The last piece of a robot arm carries gripper and camera. Datum: tool face centre, Z outward, X toward the camera, in mm.

- Gripper: face 63 dia, six M4 on a 55 circle from 30°, 4 dowel at −75°.
- Flush cover: 44.9 × 3, three M2.5 on 36 dia from 0°.
- Last joint: collar 52.39 dia, z −54.5 to −43; six radial M3 threads at z −48.5; 5 wide key at 89°, first thread 15° on. Its 50 dia gear ends at z −30.9. A 1.25 thick band covers the screws.
- Camera tongue, 11 high: seat x 29.5, z −15; M3 at y −7 and 8.5; 6 cable hole at z −16.
- Button 18 × 11: seat y −27.5, z −16.5, stem 4.
- Socket M10 × 0.75, collar 12: seat y 28.5, z −23.
- Circuit board 41 dia, three M2 on 34 dia from 60°.
- 5 kg; 19 N m peak; 150 N on the camera at x 94.
- 400 a year.

Nearly every surface is round about the tool's axis, so I turn the flange from a 6061 slug, then mill the holes, the key's slot and the seats on its side. It is anodised, as hands touch it.

Behind the face the room for the board is 43 mm across, which leaves a 10 mm wall. That thickness pays for itself: it holds the M4 threads from the front, and the button's pocket, the socket and the tongue's M3 threads from the side. A push of 150 N on the camera gives 9.7 N m at the tongue's seat, or about 880 N in each M3 screw, which has some 9 mm of thread.

A 4 mm ledge with a 27 mm eye carries the cover in front and the board behind.

The rear sleeve is bored 52.4 to slide on the collar and turned to 61 outside, leaving 4.3 mm for countersunk screws under the band. Its key slot is open at the end. At 19 N m the key pushes with about 0.7 kN.

CAD program (build123d, mm):

```python
"""Tool flange."""

import math
from types import SimpleNamespace
from build123d import *

BASE_HEIGHT, SHOULDER_HEIGHT = 114, 261
UPPER_ARM, FOREARM, HAND = 278, 240, 135
POSE = (-6, 35, 0, -79.5, 38.5, -84.5, 1)
RATIO = 101
EFFICIENCY = 0.72
SHOULDER_ROWS = ((-43, -130, 43, -130, 43), (-43, -114, 43, -122.5, 43), (-43, -97, 48.5, -108.5, 42), (-14.5, -80, 57, -86, 37.5), (7.5, -62.5, 63, -51, 35.5),
                 (11, -48, 63, -21, 38), (10, -44, 60, 12, 41), (8, -43, 50, 40, 43), (6, -43, 20, 43, 43), (4, -43, 4, 43, 43))
UPPER_ROWS = ((-37, -137, 37, -137, 37), (-37, -121, 37, -124.5, 37), (-37, -97.5, 42, -109.5, 35), (-11.5, -77, 48, -84.5, 34), (10.5, -60, 54, -46.5, 35),
              (18.5, -48.5, 59, -14.5, 36.5), (19, -44, 62, 18, 40), (17, -43, 55, 43, 42), (15, -43, 30.5, 43, 43), (13, -43, 13, 43, 43))
ELBOW_ROWS = ((-37, -124, 37, -124, 37), (-37, -110, 37, -116.5, 37), (-37, -94, 40.5, -103, 35.5), (-13.5, -76, 47, -79, 33.5), (1.5, -57, 55, -41.5, 33.5),
              (7.5, -41.5, 62, -14, 33.5), (12, -38, 64.5, 12.5, 34.5), (10, -37, 53, 34.5, 36), (8, -37, 22, 37, 37), (6, -37, 6, 37, 37))
FOREARM_ROWS = ((-31.5, -132, 31.5, -132, 31.5), (-31.5, -119.5, 31.5, -122, 31.5), (-28.5, -97, 36, -106, 29.5), (-1, -74.5, 46, -82, 28), (16, -55.5, 53, -45, 27),
                (17.5, -42.5, 55.5, -15.5, 31.5), (17, -38, 56.5, 14, 35), (15, -37, 47.5, 34, 37), (13, -37, 21.5, 37, 37), (11, -37, 11, 37, 37))
WRIST_ROWS = ((-31.5, -91, 31.5, -91, 31.5), (-31.5, -81.5, 31.5, -85.5, 31.5), (-30.5, -61.5, 35.5, -74, 31), (-7, -54.5, 40.5, -56, 26.5), (8.5, -45, 50.5, -30.5, 25),
              (15, -37, 56.5, -10.5, 28), (16, -33, 58.5, 9, 31), (15, -31.5, 49.5, 27.5, 32), (13.5, -31.5, 24.5, 31.5, 31.5), (12, -31.5, 12, 31.5, 31.5))
END_ROWS = ((-31.5, -75, 31.5, -75, 31.5), (-31.5, -67.5, 31.5, -68.5, 31.5), (-30.5, -54.5, 33.5, -61.5, 31), (-28, -40, 35, -57, 31), (-16, -36.5, 37.5, -52.5, 30.5),
            (6, -37.5, 41.5, -44, 29.5), (8.5, -34.5, 44.5, -16, 29.5), (9, -32, 45, 15, 30.5), (8, -31.5, 37, 31.5, 30.5), (6.5, -31.5, 19, 31.5, 31.5), (5, -31.5, 5, 31.5, 31.5))
BAND_TO = 17
BAND_STEP = 1
BAND_STRETCH = 0.013
SLEEVE_FROM = 5.5
BEARING_FROM = 6
SCREW_ROW = 11.5
SEAT_SPIGOT = 1.5
SEAT_WEB = 1.5
FIRST_SCREW = 15  # degrees from the key, which lies between two sleeve screws
SPRING_HEIGHT = 1
COVER = 2.6
COVER_HUB = 8.1
SHIELD_FLANGE = 2
GEAR_ROOM = 0.6
KEY = (5, 5, 10)
KEY_SLOT_TO = 16.3
KEY_PLAY = 0.02
PITCH = {2: 0.4, 2.5: 0.45, 3: 0.5, 4: 0.7}
CLEAR = {2: 2.4, 2.5: 2.9, 3: 3.4}
CAP_HEAD = {2: 3.8, 2.5: 4.5, 3: 5.5}
FLAT_HEAD = {2: 4.48, 2.5: 5.6, 3: 6.72}
LEAD_HOLE = 5.5
STANDOFF = 5
STANDOFF_ANGLE = 60
RING_FACE = -3.7
DISC_GAP = 0.5  # between the output's encoder disc and the tube's bearing
ARM = SimpleNamespace(name="Arm", shaft=17, land=18, ball=(17, 23, 4), ball_name="6703-2RS", shaft_seal=24, tube=15, bore=13, tube_ball=(15, 21, 4), tube_ball_name="6702-ZZ", neck=23,
                      brake_width=9, brake_hub=3, brake_screw=10, circle=41, shield=3.5, ring=(31.6, 35), out_ring=29.4, out_thick=2, track=11.24, board=48, board_flat=24, board_hole=13,
                      hole_offset=0, board_thick=1.6, parts=3.9, sockets="Drive", harness=(6, 13, 3.4), socket_in=18.5, socket_out=15, motor_socket=(4, 13, 3))
WRIST = SimpleNamespace(name="Wrist", shaft=12, land=13, ball=(12, 18, 4), ball_name="6701-2RS", shaft_seal=19, tube=10, bore=8, tube_ball=(10, 15, 4), tube_ball_name="6700-ZZ", neck=17,
                        brake_width=7, brake_hub=2.3, brake_screw=8, circle=34, shield=3, ring=(25.4, 28.4), out_ring=23.4, out_thick=1.5, track=8.19, board=40, board_flat=16.5, board_hole=10,
                        hole_offset=1.1, board_thick=1.2, parts=2.9, sockets="Wrist", harness=(5, 10, 2.4), socket_in=12, socket_out=11, motor_socket=(3.6, 10, 3))


def unit(**sizes):
    """A joint's sizes, with the levels along its axis that follow from them."""
    s = SimpleNamespace(**sizes)
    core = s.core
    s.band_seat = s.tube - 2 * BAND_STEP
    s.band_bore = round(s.band_seat * (1 - BAND_STRETCH), 1)
    s.sleeve = round(s.mount_circle - CAP_HEAD[s.mount] - 0.4, 1)  # the mount screws pass outside the output ring, so a dead joint comes out at whatever angle its brake holds
    s.body = s.pilot - 0.6
    s.shield_circle = (s.body + s.motor) / 2
    s.brake_circle = s.brake - 5
    s.disc = 2 * s.lead - LEAD_HOLE - 1
    s.lock = s.roller[1] + 2
    s.bearing_to = BEARING_FROM + s.roller[2]
    s.nose = s.bearing_to - SEAT_SPIGOT
    s.cup_from = s.bearing_to + SEAT_WEB
    s.gear_to = s.cup_from + s.cup_length
    s.gear_from = s.gear_to - s.gear_width
    s.wave_from, s.wave_to = s.gear_from - 0.5, s.gear_to - 0.3
    s.journal = s.gear_to + 0.4
    s.shaft_to = s.journal + core.ball[2]
    s.spring_to = s.shaft_to + SPRING_HEIGHT
    s.front = s.gear_to + COVER_HUB
    s.stack_to = s.floor - 0.5 - s.winding
    s.stack_from = s.stack_to - s.stack
    s.shield_to = s.stack_from - s.winding - 0.5
    s.shield_from = s.shield_to - core.shield
    s.back = s.shield_from + SHIELD_FLANGE
    s.ball_from = s.shield_from + 1
    s.brake_from = s.shield_from - core.brake_width
    s.tube_ball_from = s.brake_from + RING_FACE + core.out_thick + DISC_GAP
    s.shaft_from = s.tube_ball_from + core.tube_ball[2] + 0.3
    s.rings = s.brake_from + RING_FACE
    s.board_to = s.brake_from - STANDOFF
    s.board_from = s.board_to - core.board_thick
    s.rated = min(round(s.motor_torque * RATIO * EFFICIENCY), s.mean)
    return s


LARGE = unit(name="Large", length="Large", brakes="Arm", core=ARM, tube=86, pilot=72, mount_circle=79, mount=2.5, mounts=12, screw=3, count=12, sink=1.1, floor=-2.5,
             motor=62, stack=14, winding=3.5, air=43, rotor=34, motor_torque=0.77, lead=27.5, brake=62, brake_torque=0.8, roller=(40, 65, 10), seal=(45, 52), throat=56, clamp=47,
             series="high-torque", frame=20, mean=64, peak=107, gear=70, gear_width=7.5, gear_circle=62, gear_count=12, gear_screw=16, hold_screw=12,
             cup=51.5, cup_length=29, boss=34, boss_thick=3, boss_bore=20, cup_circle=28, cup_count=15, cup_screw=14)
MEDIUM = unit(name="Medium", length="Medium", brakes="Medium", core=ARM, tube=74, pilot=61, mount_circle=67.6, mount=2, mounts=16, screw=2.5, count=12, sink=0.1, floor=-2.5,
              motor=52, stack=13, winding=3.5, air=36, rotor=27, motor_torque=0.42, lead=22, brake=52, brake_torque=0.45, roller=(30, 55, 10), seal=(35, 42), throat=47, clamp=36,
              series="high-torque", frame=17, mean=51, peak=70, gear=60, gear_width=6.5, gear_circle=53, gear_count=12, gear_screw=14, hold_screw=10,
              cup=43.8, cup_length=26.5, boss=29, boss_thick=2.5, boss_bore=19, cup_circle=24, cup_count=15, cup_screw=12)
WRIST_SIZES = dict(name="Small", brakes="Wrist", core=WRIST, tube=63, pilot=51, mount_circle=56.6, mount=2, mounts=10, screw=2.5, sink=0.8, floor=-1.2,
                   motor=43, winding=3, air=28, rotor=20, lead=18, brake=42, brake_torque=0.18, roller=(25, 41, 8), seal=(28, 35), throat=37.5, clamp=30,
                   frame=14, gear=50, gear_circle=43, gear_count=8, hold_screw=10, cup=35, boss=23.5, boss_thick=2.5, boss_bore=14, cup_circle=19, cup_count=12, cup_screw=12)
SMALL = unit(length="Small", count=9, stack=10, motor_torque=0.18, series="high-torque", mean=14, peak=36, gear_width=6, cup_length=23.5, gear_screw=14, **WRIST_SIZES)
TOOL = unit(length="Tool", count=6, stack=6, motor_torque=0.11, series="flat", mean=7.7, peak=19, gear_width=4.5, cup_length=11, gear_screw=12, **WRIST_SIZES)  # it only rolls the tool, so it is built short
UNITS = (LARGE, LARGE, MEDIUM, MEDIUM, SMALL, SMALL, TOOL)
TOOL_CIRCLE, TOOL_DEPTH, TOOL_DOWEL, TOOL_DOWEL_ANGLE = 55, 7, 4, -75  # six M4
DISC = 45
DISC_THICK = 3
DISC_CIRCLE = 36
FLANGE_ROOM = 43
FLANGE_LEDGE = -7
FLANGE_EYE = 27
WRIST_CIRCLE = 34
BUTTON, BUTTON_Z, BUTTON_FLOOR, BUTTON_STEM = (18, 11), -16.5, 27.5, 4  # its pocket and stem
TOOL_SOCKET = 10
TOOL_SOCKET_RECESS = 12.5
TOOL_SOCKET_FLOOR = 28.5
TOOL_SOCKET_Z = -23
TONGUE = (21, 38, 11)
TONGUE_SEAT = 29.5
TONGUE_SCREWS = (-7, 8.5)
CAMERA_WAY = 6
CAMERA_WAY_Z = -16
NECK_Z = -15
AXIS = [Rot(0, 0, POSE[0])]
for n, rise in ((1, SHOULDER_HEIGHT), (3, UPPER_ARM), (5, FOREARM)):
    AXIS.append(AXIS[-1] * Pos(0, 0, rise) * Rot(0, POSE[n], 0))
    AXIS.append(AXIS[-1] * Rot(0, 0, POSE[n + 1]))
LINKS = [SimpleNamespace(name=name, rows=rows, place=place, index=k, rolls=k % 2 == 0) for k, (name, rows, place) in enumerate((
    ("Shoulder link", SHOULDER_ROWS, AXIS[0] * Pos(0, 0, SHOULDER_HEIGHT) * Rot(0, 0, 180)),
    ("Upper arm link", UPPER_ROWS, AXIS[1] * Rot(0, 180, 0)),
    ("Elbow link", ELBOW_ROWS, AXIS[2] * Pos(0, 0, UPPER_ARM)),
    ("Forearm link", FOREARM_ROWS, AXIS[3] * Rot(180, 0, 0)),
    ("Wrist link", WRIST_ROWS, AXIS[4] * Pos(0, 0, FOREARM) * Rot(0, 0, 180)),
    ("End link", END_ROWS, AXIS[5] * Rot(0, 180, 0))))]
BASE_SEAT = Location(Plane((0, 0, BASE_HEIGHT), (0, 1, 0), (0, 0, 1)))
JOINT = [BASE_SEAT]
for link in LINKS:  # a link is screwed on one unit's output by its sleeve, and carries the next unit in its seat
    link.driver, link.driven = UNITS[link.index], UNITS[link.index + 1]
    link.seat = Location(Plane((0, link.rows[-1][0], 0), (0, 0, -1), (0, -1, 0)) if link.rolls else Plane((0, 0, link.rows[0][1]), (0, 1, 0), (0, 0, -1)))
    link.sleeve = link.place.inverse() * JOINT[-1]
    JOINT.append(link.place * link.seat)
TOOL_FACE = AXIS[6] * Pos(0, 0, HAND)
FLANGE_SLEEVE = TOOL_FACE.inverse() * JOINT[6]
UP, DOWN = (Align.CENTER, Align.CENTER, Align.MIN), (Align.CENTER, Align.CENTER, Align.MAX)


def polar(r, angle):
    return r * math.cos(math.radians(angle)), r * math.sin(math.radians(angle))


def circle(d, count, start=0):
    return [polar(d / 2, start + 360 * k / count) for k in range(count)]


def spots(points, z, flip=False):
    return [Pos(x, y, z) * Rot(180 * flip, 0, 0) for x, y in points]


def radial(s):
    """The sleeve's screws, with Z outward from the band's seat."""
    return [Rot(0, 0, FIRST_SCREW + 360 * k / s.count) * Pos(s.band_seat / 2, 0, SCREW_ROW) * Rot(0, 90, 0) for k in range(s.count)]


def broken(corners, way):
    """A turned contour (diameter, z, chamfer) with its chamfers drawn. way: 1 outside, -1 inside."""
    ends = [(corners[0][0] - way, corners[0][1]), *corners, (corners[-1][0] - way, corners[-1][1])]
    points = []
    for before, (d, z, *size), after in zip(ends, corners, ends[2:]):
        for other in (before, after) if size else ():
            points.append((d + math.copysign(2 * size[0], other[0] - d), z) if abs(other[1] - z) < 1e-6 else (d, z + math.copysign(size[0], other[1] - z)))
        points += [] if size else [(d, z)]
    return points


def half_section(outside, inside):
    with BuildSketch(Plane.XZ) as section:
        with BuildLine():
            Polyline([(d / 2, z) for d, z in broken(outside, 1) + broken(inside, -1)[::-1]], close=True)
        make_face()
    return section.sketch


def bore(d, depth):
    Cylinder(d / 2, depth, align=DOWN, mode=Mode.SUBTRACT)


def tap_depths(d, grip):
    """Depth of the thread and of its drilling, for a screw that goes in by grip."""
    return round(grip + 1.6 * PITCH[d], 1), round(grip + 3.4 * PITCH[d], 1)


def tapped(d, grip):
    thread, drilled = tap_depths(d, grip)
    bore(d, thread)
    bore(d - PITCH[d], drilled)


def countersunk(d, depth, sink=0.0):
    top = FLAT_HEAD[d] / 2 + sink + 0.3
    with Locations((0, 0, 0.3)):
        bore(CLEAR[d], depth + 0.3)
        Cone(d / 2, top, top - d / 2, align=DOWN, mode=Mode.SUBTRACT)


def sleeve_bore(s):
    """What is bored out of a sleeve: the output ring's seat, and room for the gear."""
    return [(s.sleeve, SLEEVE_FROM, 0.5), (s.sleeve, BAND_TO), (s.gear + GEAR_ROOM, BAND_TO), (s.gear + GEAR_ROOM, s.gear_to + COVER + GEAR_ROOM / 2)]


def sleeve_wall(s):
    return (s.band_seat - s.sleeve) / 2


def key_slot(s, place):
    """The slot through a sleeve's wall, open at its mouth."""
    with Locations(place * Pos(s.sleeve / 2 - 1, 0, SLEEVE_FROM)):
        Box((s.tube - s.sleeve) / 2 + 1, KEY[0] + KEY_PLAY, KEY_SLOT_TO - SLEEVE_FROM, align=(Align.MIN, Align.CENTER, Align.MIN), mode=Mode.SUBTRACT)


def flange_profile():
    face = FLANGE_SLEEVE.position.Z
    inside = [(d, z + face, *edge) for d, z, *edge in sleeve_bore(TOOL)[:3]]
    gear_room = face + TOOL.gear_to + COVER + 1.5
    return ([(TOOL.band_seat, face + SLEEVE_FROM, 0.3), (TOOL.band_seat, face + BAND_TO), (TOOL.tube, face + BAND_TO), (TOOL.tube, 0, 0.5)],
            [*inside, (inside[-1][0], gear_room), (FLANGE_ROOM, gear_room), (FLANGE_ROOM, FLANGE_LEDGE), (FLANGE_EYE, FLANGE_LEDGE), (FLANGE_EYE, -DISC_THICK), (DISC, -DISC_THICK), (DISC, 0, 0.3)])


TONGUE_FACE = Location(Plane((TONGUE_SEAT, 0, NECK_Z), (0, 1, 0), (1, 0, 0)))
BUTTON_FACE = Location(Plane((0, -BUTTON_FLOOR, BUTTON_Z), (1, 0, 0), (0, -1, 0)))
SOCKET_FACE = Location(Plane((0, TOOL_SOCKET_FLOOR, TOOL_SOCKET_Z), (1, 0, 0), (0, 1, 0)))
TONGUE_HOLES = [(y, 0) for y in TONGUE_SCREWS]


def wrist_board_holes():
    return circle(WRIST_CIRCLE, 3, STANDOFF_ANGLE)


with BuildPart() as flange:
    revolve(half_section(*flange_profile()))
    with Locations(circle(TOOL_CIRCLE, 6, 30)):
        tapped(4, TOOL_DEPTH - 1)
    with Locations(polar(TOOL_CIRCLE / 2, TOOL_DOWEL_ANGLE)):
        bore(TOOL_DOWEL, TOOL_DEPTH)
    with Locations(spots(circle(DISC_CIRCLE, 3), -DISC_THICK)):
        bore(2.5, -DISC_THICK - FLANGE_LEDGE)
    with Locations(spots(wrist_board_holes(), -DISC_THICK)):
        bore(2, -DISC_THICK - FLANGE_LEDGE)
    with Locations([FLANGE_SLEEVE * spot for spot in radial(TOOL)]):
        countersunk(3, sleeve_wall(TOOL) + 1, TOOL.sink)
    key_slot(TOOL, FLANGE_SLEEVE)
    with Locations(SOCKET_FACE):
        Cylinder(TOOL_SOCKET_RECESS / 2, 5, align=UP, mode=Mode.SUBTRACT)
        bore(TOOL_SOCKET, 9)
    with Locations(TONGUE_FACE):
        Box(TONGUE[1], TONGUE[2] + 0.1, 3, align=UP, mode=Mode.SUBTRACT)
        with Locations(TONGUE_HOLES):
            bore(3, 11)
        with Locations((0, CAMERA_WAY_Z - NECK_Z)):
            bore(CAMERA_WAY, 11)
    with BuildSketch(Plane(BUTTON_FACE)):
        SlotOverall(BUTTON[0] + 0.4, BUTTON[1] + 0.4)
    extrude(amount=5, mode=Mode.SUBTRACT)
    with Locations(BUTTON_FACE):
        bore(BUTTON_STEM + 0.5, 8)

result = flange.part
```
